Two air valves, one above the other, must swing together through 90°. Each has a lever with a pin; one air cylinder drives the lower lever, and a link carries the motion to the upper. Design the bar of that link.

- Pins: 670 apart, parallel.
- On each pin sits a bought rod end with an M12 × 1.75 socket, 22 deep. Its mouth is 50 from the pin's axis.
- A 6 mm lock nut secures each rod end.
- The length must be adjustable at assembly, so that both valves seat.
- Load: up to 754 N, push or pull, if the upper valve takes the cylinder's whole force.
- Levers: 110 long, 45° off square at both ends of travel.
- Warm, dry air; no lubricant allowed.
- 25 a year.

Push, not pull, sizes this bar. Between pins 670 mm apart, a 12 mm steel bar buckles at π² × 210,000 × 1,018 ÷ 670² = 4,700 N, six times the load. An 8 mm bar would buckle at 930 N, too close to 754.

Twelve millimetres also suits the M12 sockets, so bright S235 bar needs only a thread and a chamfer at each end, and zinc plating.

The length is 670 − 2 × (50 − 18) = 606 mm. Each end then stands 18 mm in its socket, with 4 mm left to go deeper. The threads are 40 mm long: 18 in the socket, 6 under the nut and 16 to spare.

Half a turn of one rod end shifts the length by 0.9 mm. At the ends of travel that turns the upper valve by about 0.6°, which is fine enough to seat it.

The model, in OpenSCAD:

```openscad
// Tie rod.

$fn = 96;

valve_pitch = 670;
eye_reach = 50;
eye_grip = 18;
rod_d = 12;
tie_l = valve_pitch - 2 * (eye_reach - eye_grip);
chamfer = 1;

// Round bar on z = 0; its threaded ends are chamfered.
module threaded_rod(length) {
    r = rod_d / 2;
    rotate_extrude()
        polygon([
            [0, 0],
            [r - chamfer, 0],
            [r, chamfer],
            [r, length - chamfer],
            [r - chamfer, length],
            [0, length]
        ]);
}

threaded_rod(tie_l);
```
